- Function: hangs a drone's folding leg under the hub and gives its latch two places to lock, down and folded.
- Datum: the leg's pivot axis, which runs fore and aft.
- Hub plate: its underside is 16 mm above the datum. Four M3 screws come down through it, 13 mm inboard and 7 mm outboard of the datum, 8.5 mm to front and rear.
- Leg: a fork with a slot 8.2 mm wide and a floor 12.7 mm from the pivot, on a 4 mm pin.
- Latch: a round nose, 5.94 mm across, slides along the leg. Locked, its tip is 8 mm from the pivot; drawn back, 12.5 mm.
- Leg angles: 18 degrees outward from vertical, and horizontal outward.
- Hard landing: 132 N up at the foot, 59 mm outboard; about 750 N on the nose.
- Wet grass, dust; 400 a year.

The latch works only about 10 mm from the pivot, so a modest landing moment becomes 750 N on a small tooth. I mill the lug from 7075 aluminium and anodise it.

The web is 8 mm thick, 0.2 mm less than the fork's slot. Two notches lie 72 degrees apart. They are 6.1 mm wide for the 5.94 mm nose, and their floors, 7 mm from the pivot, stay 1 mm clear of its tip. The nose therefore bears on the flanks.

A landing pushes it against the tooth between the notches. With the notches' 1.7 mm corner radii that tooth is 4.6 mm wide at the root, and 750 N at about 4 mm gives some 105 MPa in bending.

Between the notches the rim has a 12 mm radius, so the drawn nose clears it by 0.5 mm. Shoulders 12.5 mm from the pivot stop the fork just past each notch. The foot, 30.5 x 24 x 4.5 mm, is tapped for the four screws.

CAD program (FreeCAD, mm):

```python
"""Leg lug. Lies on its side: the pivot is z, y points up. One notch holds the leg down, the other folded."""

import FreeCAD as App
import Part
from FreeCAD import Vector
from math import cos, radians, sin

PLATE_T = 1.9
ARM_Z, HUB_GAP = 221, 22
HUB_FLOOR = ARM_Z - HUB_GAP / 2
HUB_BELLY = HUB_FLOOR - PLATE_T
LEG_SPLAY = 18
LEG_L = 192
FOOT_D = 19
LEG_Z = FOOT_D / 2 + LEG_L * cos(radians(LEG_SPLAY))
LUG_TOP = HUB_BELLY - LEG_Z
LUG_T, LUG_R, LUG_SHOULDER, LUG_HEEL, LUG_BACK, LUG_FOOT_W, LUG_FOOT_T = 8, 12, 12.5, 13, 18, 24, 4.5
LUG_SCREWS = [(x, z) for x in (-13, 7) for z in (-8.5, 8.5)]
NOTCH_W, NOTCH_FLOOR, NOTCH_CORNER = 6.1, 7, 1.7
PIN_D = 4


def turned(point, angle):
    """A point of the plane, turned about the origin."""
    a = radians(angle)
    return (point[0] * cos(a) - point[1] * sin(a), point[0] * sin(a) + point[1] * cos(a))


down, neck = LEG_SPLAY - 90, LUG_TOP - LUG_FOOT_T

outline = [(0, 0), (LUG_SHOULDER, 0), (LUG_SHOULDER, neck), (-LUG_BACK, neck), turned((LUG_SHOULDER, -LUG_HEEL), down), turned((LUG_SHOULDER, 0), down)]
points = [Vector(x, y, -LUG_T / 2) for x, y in outline]
lug = Part.Face(Part.makePolygon(points + points[:1])).extrude(Vector(0, 0, LUG_T))
lug = lug.fuse(Part.makeCylinder(LUG_R, LUG_T, Vector(0, 0, -LUG_T / 2))).removeSplitter()

notch = Part.makeBox(LUG_R, NOTCH_W, LUG_T, Vector(NOTCH_FLOOR, -NOTCH_W / 2, -LUG_T / 2))
notch = notch.makeFillet(NOTCH_CORNER, [e for e in notch.Edges if abs(e.CenterOfMass.z) < 0.01])
for angle in (0, down):
    lug = lug.cut(notch.rotated(Vector(0, 0, 0), Vector(0, 0, 1), angle))

foot = Part.makeBox(LUG_BACK + LUG_SHOULDER, LUG_FOOT_T, LUG_FOOT_W, Vector(-LUG_BACK, neck, -LUG_FOOT_W / 2))
lug = lug.fuse(foot).removeSplitter()

lug = lug.cut(Part.makeCylinder(PIN_D / 2, LUG_FOOT_W, Vector(0, 0, -LUG_FOOT_W / 2)))
for x, z in LUG_SCREWS:
    lug = lug.cut(Part.makeCylinder(1.5, LUG_FOOT_T, Vector(x, neck, z), Vector(0, 1, 0)))  # M3

result = lug
Part.show(result)
```
